- Protects the tip of a drone's arm from knocks and serves as its landing foot. Each aircraft has four, so 1,200 are needed a year.
- Datum: the motor's axis at ground level; x points outward along the arm, z up.
- Arm tip: flat, from z = 9 to 14, with a round end of 12 mm radius; behind the axis its sides run straight, 24 mm apart, for 3.5 mm. A 6.5 mm hole on the axis gives access to the motor's shaft screw.
- Four M3 motor screws come from below on a 16 mm circle, at 45 degrees to the arm. The outer two may hold this part; the inner two bear on the arm itself.
- The outer two pass through brass sleeves that take their clamping force: 2 mm long overall, shank 4.4 mm, flange 7 x 0.6 mm at the lower end. Screw heads are 5.7 mm across and 1.65 mm high.
- The motor's bell turns from z = 18 upward.
- The loaded aircraft weighs 24 N and may land on one foot.

A bumper and foot should give and spring back, so the material is TPU. At 1,200 a year it is injection moulded, and the shape follows the mould: the outer wall tapers both ways from z = 9.

The wall wraps just over half of the arm's tip, to 3 mm behind the motor's axis. It is 3.3 mm thick, 0.1 mm clear of the arm's round end, and runs from z = 5 up to the arm's top face, well under the bell. Behind the axis the wall curves in while the arm's sides run straight, so each end overlaps the arm by up to 0.3 mm; the soft ends spring open by that much and grip it.

A 2 mm floor matches the sleeves' length, so the screws clamp brass and not soft plastic. It covers only the outer half, which leaves the inner screws bearing on the arm, and is cut away round the shaft hole.

The foot is a cone under the floor, 8.8 mm out, 6 mm across at its root and 4.6 mm near the ground, where its edge is rounded to leave a 2.8 mm flat. The whole aircraft standing on that flat gives about 24 / 6.1 = 4 MPa. The screw heads stay 5 mm off the ground.

CAD program (CadQuery, mm):

```python
"""Motor guard. Bumper round the outer half of an arm's tip, with the landing foot; x points outward, z = 0 is the ground."""

import math
import cadquery as cq

M3_CLEAR = 3.2
ARM_Z, ARM_T = 9, 5
MAIN_Z = ARM_Z + ARM_T
ARM_PAD_R = 12
SHAFT_OPENING = 6.5
MOTOR_PCD = 16  # standard 16 mm motor face, M3
GUARD_R, GUARD_LOW, GUARD_FLOOR, GUARD_BACK = 15.4, 5, 2, -3
FOOT_X, FOOT_D = 8.8, (4.6, 6)  # the landing foot under the arm's tip, at the ground and at its root
GUARD_SCREWS = (45, -45)
BUSH_FLANGE_T = 0.6
GUARD_SLEEVE = (4.4, GUARD_FLOOR - BUSH_FLANGE_T, 7, M3_CLEAR)  # shank across and long, flange across, bore; it takes the screw's force past the soft floor


def polar(radius, angle):
    return radius * math.cos(math.radians(angle)), radius * math.sin(math.radians(angle))


inner, floor = ARM_PAD_R + 0.1, ARM_Z - GUARD_FLOOR
shank, _, flange, _ = GUARD_SLEEVE

bumper = (
    cq.Workplane("XZ")
    .polyline([
        (inner, ARM_Z),
        (inner + 0.1, MAIN_Z),
        (GUARD_R - 0.15, MAIN_Z),
        (GUARD_R, ARM_Z),
        (GUARD_R - 0.15, GUARD_LOW),
        (inner + 0.2, GUARD_LOW),
        (inner, floor),
    ])
    .close()
    .revolve(360, (0, 0, 0), (0, 1, 0))
    .faces(">Z").edges(cq.selectors.RadiusNthSelector(-1)).fillet(1)
    .faces("<Z").edges(cq.selectors.RadiusNthSelector(-1)).fillet(1.5)
    .faces("<Z").edges(cq.selectors.RadiusNthSelector(0)).fillet(0.5)
)

ends = (
    cq.Workplane("XZ")
    .polyline([
        (GUARD_BACK + 0.3, GUARD_LOW),
        (GUARD_R + 5, GUARD_LOW),
        (GUARD_R + 5, MAIN_Z),
        (GUARD_BACK + 0.3, MAIN_Z),
        (GUARD_BACK, ARM_Z),
    ])
    .close()
    .extrude(GUARD_R + 1, both=True)
    .faces("<Z").edges("<X").fillet(4)
    .faces(">Z").edges("<X").fillet(3)
)

floor_plate = (
    cq.Workplane("XY", origin=(0, 0, floor))
    .moveTo(0, SHAFT_OPENING / 2)
    .lineTo(0, inner)
    .threePointArc((inner, 0), (0, -inner))
    .lineTo(0, -SHAFT_OPENING / 2)
    .threePointArc((SHAFT_OPENING / 2, 0), (0, SHAFT_OPENING / 2))
    .close()
    .extrude(GUARD_FLOOR)
)

from_below = cq.Workplane(cq.Plane((0, 0, floor), (1, 0, 0), (0, 0, -1)))
foot = cq.Solid.makeCone(FOOT_D[0] / 2, FOOT_D[1] / 2, floor, cq.Vector(FOOT_X, 0, 0))

guard = (
    bumper.intersect(ends)
    .union(floor_plate)
    .copyWorkplane(from_below)
    .pushPoints([polar(MOTOR_PCD / 2, angle) for angle in GUARD_SCREWS])
    .cboreHole(shank, flange + 0.2, BUSH_FLANGE_T, GUARD_FLOOR)
    .union(cq.Workplane(obj=foot))
    .faces("<Z").edges().fillet(1)
)

result = guard
```
